Under a small robot's chassis, a fixed cross axle carries two sprung wheel arms. A block on each side hangs the axle from the chassis plate.

Sizes are from the axle's centre line and the robot's middle:
- The plate's underside is 75 mm above the axle. It has two 9 mm holes, 15 mm ahead of and behind the axle, reached from above.
- The axle's journal is 15.96 mm in diameter. Its 20 mm shoulder stops at 120 mm from the middle, and the flange of the arm's bush begins at 145 mm. The block fills the space between.
- The axle must neither turn nor slide.
- The floor is 45 mm below the axle; keep 20 mm clear of it.
- Loads at the axle: 150 N fore and aft, 110 N sideways.

Yearly need: 300, two for each robot.

Shoulder and bush flange fix the width at 25 mm, which is a stock size of flat bar. I saw the block from aluminium 6061-T6, 50 mm long and 91 mm high, then ream and tap it in a jig.

Two M8 threads, 18 mm deep, take screws from above. Fore and aft, 150 N x 75 mm = 11.3 N m. With the far screw 40 mm from the tipping edge, that pulls it with less than 300 N. Sideways, 110 N x 75 mm over half the width of 12.5 mm gives each of the two screws 330 N.

The bore is reamed to 16 mm for the journal, with a 0.5 mm chamfer at both mouths. The block ends 16 mm below the axle, which leaves 29 mm to the floor. That puts 8 mm of metal under the bore, enough for an M6 x 8 set screw that locks the axle.

CAD program (build123d, mm):

```python
"""Pivot block. It hangs under the chassis; the axle runs along x.

The origin lies on the axle's centre line, in the middle of the block's width: 132.5 mm from the robot's middle.
"""

from build123d import *

CHASSIS_Z = 120
PIVOT_Z = 45
PIVOT_D = 16
PIVOT_BLOCK = (25, 50)
PIVOT_BOLTS = 30
SIDES = (-1, 1)
DOWN = (Align.CENTER, Align.CENTER, Align.MAX)
FLIP = Rot(180, 0, 0)
PITCH = {3: 0.5, 4: 0.7, 5: 0.8, 6: 1, 8: 1.25}


def facing(at, way, x=None):
    """A place whose z points that way."""
    return Plane(origin=at, x_dir=x, z_dir=way).location


def bore(d, depth):
    Cylinder(d / 2, depth, align=DOWN, mode=Mode.SUBTRACT)


def holes(d, places, reach=20):
    """Through holes at those places."""
    with Locations(*places):
        Cylinder(d / 2, reach, mode=Mode.SUBTRACT)


def blind_taps(d, depth, places):
    """Metric threads, drilled three pitches deeper."""
    core, deep = round(d - PITCH[d] + 0.01, 1), depth + 3 * PITCH[d]
    with Locations(*places):
        bore(d, depth)
        bore(core, deep)
        with Locations((0, 0, -deep)):
            Cone(0, core / 2, 0.3 * core, align=DOWN, mode=Mode.SUBTRACT)


BLOCK_TOP = CHASSIS_Z - PIVOT_Z
BLOCK_TAPS = (8, 18, [Pos(0, side * PIVOT_BOLTS / 2, BLOCK_TOP) for side in SIDES])
BLOCK_FACES, BLOCK_SET = [facing((side * PIVOT_BLOCK[0] / 2, 0, 0), (side, 0, 0)) for side in SIDES], Pos(0, 0, -PIVOT_D) * FLIP

with BuildPart() as block:
    with Locations((0, 0, BLOCK_TOP)):
        Box(*PIVOT_BLOCK, BLOCK_TOP + PIVOT_D, align=DOWN)
    holes(PIVOT_D, BLOCK_FACES[:1], 3 * PIVOT_BLOCK[0])
    chamfer(block.edges().filter_by(GeomType.CIRCLE), 0.5)
    holes(6, [BLOCK_SET], 2 * PIVOT_D)
    blind_taps(*BLOCK_TAPS)

result = block.part
```
